This is the last gear and the outside shaft of a micro servo, used outdoors: it takes 4.8 mm, 20-tooth horns held by an M2.5 screw, delivers up to 0.37 N m and bears 37 N sideways at its tip. Heights start at the hub of the gear below: a 10-tooth pinion (module 0.25, shift +0.4, 5.82 mm away with 0.02 play) drives it at 1/3.6 between -0.3 and 2.45 mm; a 5 × 8 × 2 ball bearing sits at 4.05 with its inner ring 5.8 outside; the cover ends at 6.9, and the tip may reach 12. A plastic driver, 6.42 round, 5.7 over flats and 1 thick, is pressed flush into the underside, a 1.6 mm sensor shaft with flats 1.2 apart enters to 3.8, and stop faces 0.7 mm beyond radial lines at ±98° from mid travel stand between radii 4.02 and 5.0, heights 2.6 to 4.15. At mid travel the flats of the sensor shaft and of the driver are square to the line from which those angles count.

Wheel, stop and spline share one torque, so they are one piece, with no joint to slip. It is moulded from stainless powder, because the spline stays bare outdoors. Then it is turned, tapped, hardened and ground.

The ratio gives 36 teeth, and the centres a shift of -0.2. The face is 2.4 mm, nearly all that the pinion offers. A lug 1.4 mm wide reaches 4.9 mm, inside the 5.0 mm wall, and meets the stops over nearly 0.9 mm.

A 5.8 mm shoulder backs the bearing's inner ring, which presses on a 5.005 mm journal. Above the cover 3.9 mm of spline remains for the horn, with 5 mm of M2.5 thread inside.

The recess below is 6.4 mm with flats at 5.6, so the driver sits tight. Above it a socket, 0.02 mm larger than the sensor's shaft, takes the side load in steel.

The part in CadQuery (millimetres):

```python
"""Output gear at mid travel, with its lug on -X. Its underside is at z = 0, which is 0.05 mm above the hub where the brief's heights start;
the Z_ constants count from the servo's base."""

import math
import cadquery as cq


class Gear:
    def __init__(self, module, teeth, shift, addendum=1):
        self.module, self.teeth, self.shift, self.addendum = module, teeth, shift, addendum


WALL = 0.8
Z_DECK = 15.7
PLAY = 0.1
PILOT_PLAY = 0.02
PRESSURE_ANGLE = 20
BACKLASH = 0.01
WHEEL_GAP = 0.35
OUTPUT_WHEEL = Gear(0.25, 36, -0.2)
FIRST_FACE, SECOND_FACE, THIRD_FACE, OUTPUT_FACE = 0.6, 0.7, 1.0, 2.4
BREAK = 0.1


def tip_d(gear):
    return gear.module * (gear.teeth + 2 * (gear.shift + gear.addendum))


def root_d(gear):
    return gear.module * (gear.teeth + 2 * (gear.shift - 1.25))


Z_FIRST = Z_DECK + 0.2
Z_SECOND = Z_FIRST + FIRST_FACE + WHEEL_GAP
Z_THIRD = Z_SECOND + SECOND_FACE + WHEEL_GAP
Z_OUTPUT = Z_THIRD + THIRD_FACE + WHEEL_GAP
Z_TIP, SPLINE_D, SPLINE_ROOT, SPLINE_TEETH, SPLINE_LAND, SPLINE_CHAMFER = 30.0, 4.8, 4.3, 20, 0.2, 0.2
HORN_THREAD = 2.5
HORN_THREAD_L = 5.0
HORN_SINK = 3.2
HORN_CORE, HORN_CORE_DEPTH = 2.05, 6.5
BEARING_W = 2.0
Z_BEARING = 23.25
INNER_RING_D = 5.8
JOURNAL_D = 5.005
WASHER_D, WASHER_FLATS, WASHER_T = 6.4, 5.6, 1.0  # recess for the drive washer
STOP_W = 1.4
STOP_REACH = 4.9
POT_SHAFT = 1.6
POT_FLATS = 1.2


def polar(r, angle):
    return r * math.cos(angle), r * math.sin(angle)


def teeth(gear):
    """Outline of an involute gear with round roots and a tooth on +X."""
    alpha, pitch = math.radians(PRESSURE_ANGLE), 2 * math.pi / gear.teeth
    r_pitch = gear.module * gear.teeth / 2
    r_base, r_root, r_tip = r_pitch * math.cos(alpha), root_d(gear) / 2, tip_d(gear) / 2
    thickness = gear.module * (math.pi / 2 + 2 * gear.shift * math.tan(alpha)) - BACKLASH

    def half_angle(r):
        roll = math.acos(min(r_base / r, 1))
        return thickness / (2 * r_pitch) + math.tan(alpha) - alpha - math.tan(roll) + roll

    r_start = max(r_base, r_root + gear.module / 4)
    radii = [r_start + (r_tip - r_start) * (k / 4) ** 1.5 for k in range(5)]
    foot = half_angle(r_start)
    outline = cq.Workplane("XY").moveTo(*polar(r_start, -foot))
    for k in range(gear.teeth):
        middle = k * pitch
        outline = (
            outline.spline([polar(r, middle - half_angle(r)) for r in radii[1:]], includeCurrent=True)
            .threePointArc(polar(r_tip, middle), polar(r_tip, middle + half_angle(r_tip)))
            .spline([polar(r, middle + half_angle(r)) for r in radii[-2::-1]], includeCurrent=True)
            .threePointArc(polar(r_root, middle + pitch / 2), polar(r_start, middle + pitch - foot))
        )
    return outline.close()


def flatted(diameter, flats, length):
    """A round bar on z = 0 with two flats that face along X."""
    bar = cq.Workplane("XY").circle(diameter / 2).extrude(length)
    return bar.intersect(cq.Workplane("XY").rect(flats, 2 * diameter).extrude(length))


height, shoulder = Z_TIP - Z_OUTPUT, Z_BEARING - Z_OUTPUT
spline_start = shoulder + BEARING_W
gear = (
    cq.Workplane("XY", origin=(0, 0, spline_start))
    .circle(SPLINE_D / 2)
    .extrude(height - spline_start)
    .edges(">Z")
    .chamfer(SPLINE_CHAMFER)
)
groove = SPLINE_D - SPLINE_ROOT
cutter = (
    cq.Workplane("XY", origin=(SPLINE_ROOT / 2, 0, spline_start))
    .polyline([(0, SPLINE_LAND / 2), (0, -SPLINE_LAND / 2), (groove, -groove), (groove, groove)])
    .close()
    .extrude(height - spline_start)
)
for k in range(SPLINE_TEETH):
    gear = gear.cut(cutter.rotate((0, 0, 0), (0, 0, 1), k * 360 / SPLINE_TEETH))

# Wheel, stop lug, shoulder, journal and the washer's recess
wheel = teeth(OUTPUT_WHEEL).extrude(OUTPUT_FACE)
stop_x = -math.sqrt(STOP_REACH**2 - (STOP_W / 2) ** 2)
stop = (
    cq.Workplane("XY", origin=(0, 0, OUTPUT_FACE))
    .moveTo(0, -STOP_W / 2)
    .lineTo(stop_x, -STOP_W / 2)
    .threePointArc((-STOP_REACH, 0), (stop_x, STOP_W / 2))
    .lineTo(0, STOP_W / 2)
    .close()
    .extrude(shoulder - PLAY - OUTPUT_FACE)
)
gear = (
    gear.union(cq.Workplane("XY").circle(JOURNAL_D / 2).extrude(spline_start))
    .union(cq.Workplane("XY").circle(INNER_RING_D / 2).extrude(shoulder))
    .union(wheel)
    .union(stop)
    .cut(flatted(WASHER_D, WASHER_FLATS, WASHER_T))
)

# Thread for the horn screw, and the close socket in which the potentiometer's shaft steadies the gear
gear = (
    gear.faces(">Z")
    .workplane(origin=(0, 0, height))
    .cskHole(HORN_THREAD, HORN_SINK, 90, HORN_THREAD_L)
    .faces(">Z")
    .workplane(origin=(0, 0, height))
    .hole(HORN_CORE, HORN_CORE_DEPTH)
    .cut(flatted(POT_SHAFT + PILOT_PLAY, POT_FLATS + PILOT_PLAY, height - HORN_CORE_DEPTH))
    .copyWorkplane(cq.Workplane(cq.Plane((0, 0, WASHER_T), (1, 0, 0), (0, 0, -1))))
    .cskHole(POT_FLATS - 2 * BREAK, POT_SHAFT + 2 * BREAK, 90, WALL)
)

result = gear
```
